On the right leg of a child's exoskeleton a gap remains in front, between the outer thigh cover and the child's thigh. This narrow cover fills it. It is held only by the inner frame plate, which has M4 threaded holes 58 mm ahead of the hip axis, 112 and 138 below it. Measured inboard from that plate, the outer cover ends at 32 mm and the room for this one ends at 90. A round skirt of 88 mm radius about the hip axis fills the space up to 50 mm inboard and moves past it. From 146 mm below the axis down, a thigh cuff reaches 69 mm ahead of the axis. Hands will brush against it. Two are needed a year.

The fixings lie far from the visible face, so the piece is a thin channel on two long posts. The posts are 14 mm outside, 9 inside and 79 mm long. M4 screws drop down them and clamp a 3 mm floor on the plate. Such deep hollow posts in a curved skin are simple to print from PA12 powder and need no tool.

The cover is 40 to 49 mm wide and starts 3 mm from the outer cover. On the side toward the skirt it is open behind 94 mm ahead of the axis, so the skirt's rim passes with 6 mm to spare. Sideways this opening starts 52 mm inboard, which leaves 2 mm to the skirt's flat side. Level with the cuff only a front strip remains, more than 90 mm ahead, which forms a tab below the main part. The front runs down to the tab at its full width. If a hand catches the tab's lower end with 50 N, its root 80 mm higher is bent with 50 × 80 = 4000 N mm and twisted with up to 50 × 25 = 1250 N mm. With its rounded edges the front has a section modulus of about 250 mm³ there. That makes 16 MPa and 10 MPa of shear, together about 24, and printed PA12 breaks at some 48. A window 40 mm high above the tab would leave only the 9 mm next to the outer cover. Even with the tab caught at its middle, this corner would be bent with 50 × 70 = 3500 N mm and twisted with 50 × 20 = 1000 N mm: 39 MPa and 30 MPa of shear, together about 65, which breaks it.

The wall is 2.4 mm, with a pad inside where the posts meet it. The skin runs straight from row to row. One smooth curve through all the rows would swing out between them, and differently outside and inside, so that the wall would be uneven. The front of the top row lies 102 mm ahead of the axis, and that of the row below it 104, so that the top edge keeps its full wall beside the skirt. At 96 mm the opening would cut into this edge and leave it 1 mm thick or less, which is sharp and chips. The front edges have radii of 9 and 14 mm for passing hands, and the outside is painted.

The part in CadQuery (millimetres):

```python
"""Inner thigh cover. The narrow red cover beside the right thigh shell, with the tab under it.

x runs from the robot's middle, y backward from the hip axis, and z up from the floor; the hip axis lies at z = 650.
The cover is drawn for the left leg, with the frame plate's inboard face at x = 178.25, and then mirrored to the right.
"""

import math
import cadquery as cq

Z = cq.Vector(0, 0, 1)
LEG_X = 210
PLATE = 6.35
GAP = 50.8
HALF = GAP / 2 + PLATE
INNER_POSTS = [(-58, 538), (-58, 512)]
WALL = 2.4
POST_D = 14
POST_BORE = 9
POST_FLOOR = 3
CLEAR = {3: 3.4, 4: 4.5, 5: 5.5, 6: 6.6, 8: 9, 10: 11}


def outline(nodes, z):
    """A closed wire at height z through rounded corners (x, y, radius)."""
    points = [cq.Vector(x, y, z) for x, y, _ in nodes]
    corners = []
    for k, (_, _, radius) in enumerate(nodes):
        at = points[k]
        before = (at - points[k - 1]).normalized()
        after = (points[(k + 1) % len(points)] - at).normalized()
        back = radius * math.tan(before.getAngle(after) / 2)
        corners.append((at - before * back, before, at + after * back))
    edges = []
    for (start, way, end), following in zip(corners, corners[1:] + corners[:1]):
        edges.append(cq.Edge.makeTangentArc(start, way, end))
        edges.append(cq.Edge.makeLine(end, following[0]))
    return cq.Wire.assembleEdges(edges)


def block(x0, x1, y0, y1, z0, z1):
    return cq.Workplane("XY").box(x1 - x0, y1 - y0, z1 - z0, centered=False).translate((x0, y0, z0))


def inset(nodes, by):
    """The corners of an anticlockwise convex outline, moved inward."""
    moved = []
    for a, b, c in zip(nodes[-1:] + nodes, nodes, nodes[1:] + nodes[:1]):
        n, m = (Z.cross(cq.Vector(q[0] - p[0], q[1] - p[1], 0).normalized()) for p, q in ((a, b), (b, c)))
        at = cq.Vector(b[0], b[1], 0) + (n + m) * (by / (1 + n.dot(m)))
        moved.append((at.x, at.y, max(b[2] - by, 0.5)))
    return moved


def skin(rows, wall=0, ends=(0, 0), ruled=False):
    """A body through rows of (z, corners). With a wall: the room inside it, its first and last row shifted by ends."""
    shifts = [ends[0], *[0] * (len(rows) - 2), ends[1]]
    wires = [outline(inset(nodes, wall), z + shift) for (z, nodes), shift in zip(rows, shifts)]
    return cq.Workplane(obj=cq.Solid.makeLoft(wires, ruled))


INNER_X = LEG_X - HALF

rows = [(z, [(x, y + 4, 14), (143, y, 9), (143, -20, 6), (x, -20, 6)]) for z, x, y in ((426, 94, -108), (484, 94, -110), (530, 98, -108), (604, 99, -106), (622, 100, -104), (634, 103, -102))]

tab = (
    cq.Workplane("YZ", origin=(99, 0, 0))
    .center(-58.5, 527)
    .rect(19, 42)
    .extrude(3)
    .edges("|X")
    .fillet(4)
)
posts = cq.Workplane("YZ", origin=(INNER_X, 0, 0)).pushPoints(INNER_POSTS).circle(POST_D / 2).extrude(99 - INNER_X)
screws = cq.Workplane("YZ", origin=(INNER_X, 0, 0)).pushPoints(INNER_POSTS).circle(CLEAR[4] / 2).extrude(-POST_FLOOR)
bores = cq.Workplane("YZ", origin=(INNER_X - POST_FLOOR, 0, 0)).pushPoints(INNER_POSTS).circle(POST_BORE / 2).extrude(-100)

cover = (
    skin(rows, ruled=True)  # straight between the rows, so that the wall stays even
    .cut(skin(rows, WALL, (-1, -WALL), ruled=True))
    .cut(block(126, 150, -94, 0, 400, 650))
    .cut(block(80, 150, -90, 0, 400, 506))
    .cut(block(80, 150, -48, 0, 400, 650))
    .union(tab)
    .union(posts)
    .cut(screws)
    .cut(bores)
    .mirror("YZ")
)

result = cover
```
